- Holds two kinds of disposable and insulates their contacts: 500 V, 250 A pulses. 100 a year.
- Datum: dock's centre on the bulkhead's front; x right, y up, z forward.
- Bulkhead: 60 mm square window, 4.5 mm holes 66 mm apart in a square.
- Surrounding face leans from z 50.3 below to z 43.4 above; the dock stands proud of it. Its seal, 86.2 mm wide inside with 15.6 mm corners, needs 0.4 mm squeeze a side. The dock enters from the front.
- Cartridge: T-shaped, stem 10, head 14.4, height 24.4 mm, enters 19.5 mm. Sprung leaves, 6.5 mm wide, touch both sides of the stem 14 mm deep; their feet screw on behind. Round each leaf goes a silicone plug, 10 mm across and 4 mm thick, to keep spills from the terminals.
- Flow chamber: two 4 mm plugs, 38 mm apart across and down. Their sockets are 7.9 x 23 mm with a 5 mm neck and M4 stud.
- Switch M8x1 senses the cartridge's nose; sensor M12x1, range 8 mm, sees the chamber's steel.
- Pushes up to 30 N; spills, ethanol.

Acetal insulates, takes threads and mills cleanly, so one block can guide the disposables and carry all the contacts.

- **Block.** It is 87 mm square and 52.5 mm long, so its front stands at least 2.2 mm proud of the leaning face. The 0.6 mm chamfer at the rear edge leads it through the seal, which it squeezes by 0.4 mm.
- **Slot.** It leaves 0.3 mm round the cartridge and stops it at 19.5 mm. Corners of 2.1 mm let a 4 mm cutter pass. Two 9 mm wells from behind break into its sides for the leaves. They would let a spill through to the live terminals, so each is 1 mm narrower than its silicone plug and squeezes it tight. The switch's thread, which opens into the slot's floor, needs sealant for the same reason.
- **Sockets.** They sit 8 mm below the face, out of casual touch. A shoulder 31 mm deep takes the push of the plugs. At least 8 mm of acetal separates them from the slot.
- **Sensor.** Its bore ends 1.5 mm short of the front, so the face stays closed to spills and 6.5 mm of the sensor's range is left in front of it.
- **Rear pocket.** It is 60 mm square and 17 mm deep, in line with the bulkhead's window, and gives room for the terminals.

CAD program (build123d, mm):

```python
"""Dock."""

from build123d import *

ON = (Align.CENTER, Align.CENTER, Align.MIN)
CUT = Mode.SUBTRACT


def grid(dx, dy, x=0, y=0):
    """The four corners of a dx by dy pattern about x, y."""
    return [(x + i * dx / 2, y + j * dy / 2) for j in (-1, 1) for i in (-1, 1)]


DOCK = 87
DOCK_R = 16
DOCK_L = 52.5
DOCK_EDGE = 0.6
SLOT_SIDE, SLOT_DEPTH = [(5.3, -7.5), (5.3, 9), (7.5, 11), (7.5, 17.5)], 19.5
SOCKETS, SOCKET_MOUTH = [(-19, 21.5), (19, -16.5)], 8
SOCKET_SUNK = 8
SOCKET_L = 23
NECK_HOLE = 4.9
DOCK_ROOM, DOCK_FLOOR, DOCK_SCREWS = 60, 17, grid(66, 66)
LEAF_X = 6.5
LEAF_Y = 1
LEAF_L = 25
LEAF_SCREW = 20
WELL_X = LEAF_X + 1.2
WELL_D = 9
FEELER_AT = (0, 13)
FEELER_D = 8
FEELER_L = DOCK_L - SLOT_DEPTH - DOCK_FLOOR
SENSOR_AT = (-13, -14)
SENSOR_D = 12
SENSOR_SUNK = DOCK_L - DOCK_FLOOR - 1.5
SENSOR_THREAD = 26
DOCK_WELLS = [  # places, where they begin, diameter and depth, for the contact leaves, the inserts and the two switches
    ([(s * WELL_X, LEAF_Y) for s in (-1, 1)], DOCK_FLOOR, WELL_D, LEAF_L + 1.5), ([(s * LEAF_SCREW, LEAF_Y) for s in (-1, 1)], DOCK_FLOOR, 4, 8), (DOCK_SCREWS, 0, 5, 10),
    ([FEELER_AT], DOCK_FLOOR, FEELER_D - 1, FEELER_L + 4), ([SENSOR_AT], DOCK_FLOOR, SENSOR_D - 1, SENSOR_SUNK)]
DOCK_THREADS = [(FEELER_AT, FEELER_D, FEELER_L + 2), (SENSOR_AT, SENSOR_D, SENSOR_THREAD + 2)]


def slot_outline():
    with BuildSketch() as slot:
        Polygon(*SLOT_SIDE, *[(-x, y) for x, y in reversed(SLOT_SIDE)], align=None)
        fillet(slot.vertices(), 2.1)
    return slot.sketch


with BuildPart() as dock:
    with BuildSketch():
        RectangleRounded(DOCK, DOCK, DOCK_R)
    extrude(amount=DOCK_L)
    with BuildSketch(Plane.XY.offset(DOCK_L)):
        add(slot_outline())
    extrude(amount=-SLOT_DEPTH, mode=CUT)
    with Locations([(*at, DOCK_L) for at in SOCKETS]):
        CounterBoreHole(NECK_HOLE / 2, SOCKET_MOUTH / 2, SOCKET_SUNK + SOCKET_L)
    chamfer(dock.edges().group_by(Axis.Z)[0] + dock.edges().group_by(Axis.Z)[-1], DOCK_EDGE)
    with BuildSketch():  # room for the terminals
        RectangleRounded(DOCK_ROOM, DOCK_ROOM, 8)
    extrude(amount=DOCK_FLOOR, mode=CUT)
    for places, floor, d, depth in DOCK_WELLS:
        with Locations([(*at, floor) for at in places]):
            Cylinder(d / 2, depth, align=ON, mode=CUT)
    for at, d, depth in DOCK_THREADS:
        with Locations((*at, DOCK_FLOOR)):
            Cylinder(d / 2, depth, align=ON, mode=CUT)

result = dock.part
```
